The front wheel of a playground tricycle has two alike sides, and this part is one of them. Datum: the wheel's axis and middle plane.

- The hub is a steel tube, 22.2 mm outside. It has holes from 34 mm off the middle plane outward, which must stay free.
- The two sides meet and are joined at the middle plane.
- Between them they hold a solid rubber tyre. Its foot is 12.5 mm wide at 125.5 mm radius, 24 mm at 128 mm and 31.5 mm at 143 mm, and is to be squeezed slightly.
- Fixed fork parts come within 42 mm of the middle plane near the hub.
- Drive torque is 26.5 N m, reversing.
- No gaps for fingers; outdoor use.
- 20,000 a year, two to a wheel.

A closed disc leaves no spokes to trap a finger. I draw it in one stroke from 1.21 mm DC01, with inside bend radii of 2.8 to 4 mm, over two thicknesses, and sloped walls so that it leaves the die.

At the hub the inner face stands 30 mm off the middle plane. The pair therefore grips the tube 60 mm apart and resists side loads, and the outer face stops 2.8 mm short of the hub's holes. Shallow steps on the way out stiffen the sheet.

Near 120 mm radius the disc comes down to the middle plane in a narrow flat ring, where the two are welded. Then it flares into half of the tyre's channel: 11.5 mm off the plane at 129 mm radius and 15 mm at the lip, so the rubber is squeezed.

At the hub the torque is 2.4 kN round a 70 mm edge: 28 MPa even if one disc took it all. The finished wheel is painted.

CAD program (CadQuery, mm):

```python
"""Front disc."""

import math

import cadquery as cq

FRONT_DISC = [(11.2, 30), (20, 30), (25, 25), (47, 24), (53, 21.5), (87, 19), (93, 16.5), (111, 13), (116, 0), (124, 0), (129, 11.5), (143, 15)]
DISC_T, DISC_RADIUS = 1.21, 4


def rounded_corner(before, corner, after, distance):
    """Start, middle and end of a corner's arc, offset to the left by distance."""
    before, corner, after = (cq.Vector(*p) for p in (before, corner, after))
    u = (corner - before).normalized()
    v = (after - corner).normalized()
    side = math.copysign(1, u.cross(v).z)  # 1 for a left turn, -1 for a right turn
    inward = (v - u).normalized()
    center = corner + inward * (DISC_RADIUS / ((u + v).Length / 2))
    radius = DISC_RADIUS - side * distance
    normals = (
        cq.Vector(-u.y, u.x) * side,
        inward,
        cq.Vector(-v.y, v.x) * side,
    )
    points = [center - n * radius for n in normals]
    return [(p.x, p.y) for p in points]


profile = FRONT_DISC
corners = list(zip(profile, profile[1:], profile[2:]))

(knee_x, knee_z), (lip_x, lip_z) = profile[-2:]
rim_height = DISC_T * math.hypot(lip_x - knee_x, lip_z - knee_z) / (lip_x - knee_x)

# lower face, from the bore to the rim
section = cq.Workplane("XZ").moveTo(*profile[0])
for corner in corners:
    start, middle, end = rounded_corner(*corner, 0)
    section = section.lineTo(*start).threePointArc(middle, end)

section = section.lineTo(lip_x, lip_z).lineTo(lip_x, lip_z + rim_height)  # trimmed rim

# upper face, back to the bore
for corner in reversed(corners):
    start, middle, end = rounded_corner(*corner, DISC_T)
    section = section.lineTo(*end).threePointArc(middle, start)

result = (
    section.lineTo(profile[0][0], profile[0][1] + DISC_T)
    .close()
    .revolve(360, (0, 0, 0), (0, 1, 0))
)
```
